- Housing through which a turning, sliding 100 mm bar passes from an oil-filled column into a gas line. Datum: its lower joint face, z up.
- Below: plate with a 200 mm bore and eight M20 threads on 280 mm.
- Above, at z 425: ring with a 200 mm bore and eight M16 threads on 262 mm, reached from below. Around that joint lies a deck plate, z 400 to 425, with a 320 mm hole.
- Holds a guide bush 125 mm outside, z -9 to 106, with the bar's rod seal in it, and a packing 125 mm outside, z 315 to 360, on a 12 mm ring. A gland, 173 mm across, presses the packing with six M10 screws on 152 mm.
- Gear oil at the sea's pressure enters between the seals through an M16x1.5 check valve, which lets it out again only at 140 bar over the sea.
- 100 bar either way; 100 kN and 3,500 N m pass through.
- 2 a year, in salt water.

Bush, packing and both joints must share one axis, so this is a single turned piece. A 330 mm flange round a 110 mm bore needs a 110 mm wall, thicker than hollow bar is commonly rolled, so it starts as forged S355 round bar and its core is drilled out.

Spigots 20 mm long with O-rings centre both ends. The lower flange is 330 × 45 mm. The upper is 300 × 35 mm, so it fits inside the deck's hole. Between them the waist narrows to 220 mm, which lets the upper screws go in from below.

With the sea 100 bar over the line, the bush is pushed down by 4,418 mm² × 10 MPa = 44 kN. Oil trapped between the seals can reach 140 bar over the sea before the valve lets it out. That is 240 bar over the line, and 4,418 mm² × 24 MPa = 106 kN. A press fit alone isn't trusted with that; a circlip in a groove of 129 × 4.15 mm takes it. The groove's wall bears 106 kN / 798 mm² = 133 MPa, which S355 stands. The circlip itself must be rated for 106 kN too, which its maker has yet to confirm.

On deck the trapped oil may still hold 140 bar and push the bush with 62 kN. Slacken the valve slowly and let the oil out before the circlip or the gland is touched. An O-ring in a groove seals round the bush.

The bore narrows to 110 mm between the seals. This forms the packing's ledge and leaves a 5 mm oil space round the bar, fed by a port at z 200. The gland sits in a recess 70 mm deep, below the upper spigot's end.

CAD program (build123d, mm):

```python
"""Lower body."""

import math
from build123d import *

PITCH = {3: 0.5, 5: 0.8, 6: 1, 8: 1.25, 10: 1.5, 12: 1.75, 16: 2, 20: 2.5, 24: 3, 36: 4}
CORE = {3: 2.5, 5: 4.2, 6: 5, 8: 6.8, 10: 8.5, 12: 10.2, 16: 14, 20: 17.5, 24: 21, 36: 32}
CLEAR = {3: 3.2, 6: 6.6, 8: 9, 10: 11, 12: 13.5, 16: 17.5, 20: 22, 36: 39}
SLIP = 0.1
GROOVE_DEPTH = 3
GROOVE_WIDTH = 5.5
LEAD_IN = (2, 3.5)  # the cone by which an O-ring enters its bore: across and along
FINE, SPOT_FACE = 1.5, (9, 1)  # every port has the fine thread of ISO 9974, and a machined face for its seal: so much wider than the thread, and so deep
RUNG = (80, 80, 8)
RUNG_Z = (1750, 3180, 4770)
BEAM_TOP = RUNG_Z[1] + RUNG[1] / 2
DECK_T = 25
DECK_Z = BEAM_TOP + DECK_T
LOWER_Z = 2820
LOWER_H, LOWER_WAIST, LOWER_BORE, LOWER_SPIGOT, SPIGOT_H = DECK_Z - LOWER_Z, 220, 110, 200, 20
LOWER_FOOT, LOWER_HEAD = (330, 45), (300, 35)  # flanges: diameter, thickness
GLAND_ROOM = 176
GLAND_FLOOR = 70
PACKING_D = 125
GUIDE_BUSH_H = 115
GUIDE_BUSH_Z = -9
BUSH_CLIP_GROOVE = (129, 4.15)
BUSH_SEAL_Z = GUIDE_BUSH_Z + 22
JUNK_RING_H, LANTERN_PORT = 12, (200, 90)  # gear oil at the sea's pressure fills the room between rod seal and packing: height and angle of its port
GLAND_Z = DECK_Z + SPIGOT_H - GLAND_FLOOR
PACKING_Z = GLAND_Z - 60
PORT_D = 7
PORT_THREAD = 16
PORT_DEPTH = 14
UP, DOWN = (Align.CENTER, Align.CENTER, Align.MIN), (Align.CENTER, Align.CENTER, Align.MAX)
FLIP = Rot(180, 0, 0)


def polar(r, degrees):
    return r * math.cos(math.radians(degrees)), r * math.sin(math.radians(degrees))


def ring(pcd, count, start=0):
    return [polar(pcd / 2, start + 360 * k / count) for k in range(count)]


def on(points, z, way=1):
    """Places on a face at height z that looks up (1) or down (-1)."""
    return [Pos(x, y, z) if way > 0 else Pos(x, y, z) * FLIP for x, y in points]


def facing(point, normal, x=None):
    return Plane(point, x_dir=x, z_dir=normal).location


def radial(r, z, angles):
    return [facing((*polar(r, a), z), (*polar(1, a), 0), (0, 0, 1)) for a in angles]


LOWER_HEAD_SCREWS = ring(262, 8, 22.5)
LOWER_FOOT_SCREWS = ring(280, 8, 22.5)
GLAND_SCREWS = ring(152, 6)


def half_section(*points):
    """The sketch of a turned piece from (diameter, z) or (diameter, z, chamfer)."""
    plain, corners = [Vector(p[0] / 2, p[1]) for p in points], []
    for k, point in enumerate(points):
        neighbours = (plain[k - 1], plain[(k + 1) % len(plain)])
        corners += [plain[k] + (n - plain[k]).normalized() * point[2] for n in neighbours] if len(point) > 2 else [plain[k]]
    with BuildSketch(Plane.XZ) as sketch:
        Polygon(*corners, align=None)
    return sketch.sketch


def seal_groove(d, z):
    low, high, floor = z - GROOVE_WIDTH / 2, z + GROOVE_WIDTH / 2, d - 2 * GROOVE_DEPTH
    return (d - SLIP, low), (floor, low), (floor, high), (d - SLIP, high)


def lead_in(d, z, way):
    """The two corners of a bore's mouth at z, from the face inward; the bore runs up (1) or down (-1)."""
    return (d + 2 * LEAD_IN[0], z), (d, z + way * LEAD_IN[1])


def drilled(places, d, depth):
    with Locations(*places):
        Cylinder(d / 2, depth, align=DOWN, mode=Mode.SUBTRACT)


def tapped(places, d, depth, through=False, core_depth=None):
    drilled(places, d, depth)
    if not through:
        drilled(places, CORE[d], core_depth or depth + 3 * PITCH[d])


def ported(places, bore, depth, spot=0, thread=PORT_THREAD):
    """A port under a spot face of that depth, with its passage."""
    if spot:
        drilled(places, thread + SPOT_FACE[0], spot)
    drilled(places, thread, spot + PORT_DEPTH)
    drilled(places, thread - FINE, spot + PORT_DEPTH + 3 * FINE)
    drilled(places, bore, depth)


def disc(d, z0, z1, at=(0, 0), mode=Mode.ADD):
    with Locations((*at, z0)):
        Cylinder(d / 2, z1 - z0, align=UP, mode=mode)


with BuildPart() as part:
    (foot, foot_t), (head, head_t), top, spigot = LOWER_FOOT, LOWER_HEAD, LOWER_H + SPIGOT_H, LOWER_SPIGOT - SLIP
    (groove, width), ledge = BUSH_CLIP_GROOVE, PACKING_Z - JUNK_RING_H - LOWER_Z
    revolve(half_section((PACKING_D, -SPIGOT_H, 1), (spigot, -SPIGOT_H, 1.5), *seal_groove(LOWER_SPIGOT, -SPIGOT_H / 2), (spigot, 0), (foot, 0, 1), (foot, foot_t), (LOWER_WAIST, foot_t),
                         (LOWER_WAIST, LOWER_H - head_t), (head, LOWER_H - head_t), (head, LOWER_H, 1), (spigot, LOWER_H), *seal_groove(LOWER_SPIGOT, LOWER_H + SPIGOT_H / 2),
                         (spigot, top, 1.5), (GLAND_ROOM, top, 1), (GLAND_ROOM, GLAND_Z - LOWER_Z), *lead_in(PACKING_D, GLAND_Z - LOWER_Z, -1), (PACKING_D, ledge),
                         (LOWER_BORE, ledge), (LOWER_BORE, GUIDE_BUSH_Z + GUIDE_BUSH_H), (PACKING_D, GUIDE_BUSH_Z + GUIDE_BUSH_H),
                         (PACKING_D, GUIDE_BUSH_Z), (groove, GUIDE_BUSH_Z), (groove, GUIDE_BUSH_Z - width), (PACKING_D, GUIDE_BUSH_Z - width)), Axis.Z)
    disc(PACKING_D + 2 * GROOVE_DEPTH, BUSH_SEAL_Z - GROOVE_WIDTH / 2, BUSH_SEAL_Z + GROOVE_WIDTH / 2, mode=Mode.SUBTRACT)
    drilled(on(LOWER_FOOT_SCREWS, foot_t), CLEAR[20], foot_t)
    drilled(on(LOWER_HEAD_SCREWS, LOWER_H), CLEAR[16], head_t)
    tapped(on(GLAND_SCREWS, GLAND_Z - LOWER_Z), 10, 22)
    ported(radial(LOWER_WAIST / 2, LANTERN_PORT[0], LANTERN_PORT[1:]), PORT_D, (LOWER_WAIST - LOWER_BORE) / 2 + 1, SPOT_FACE[1])

result = part.part
```
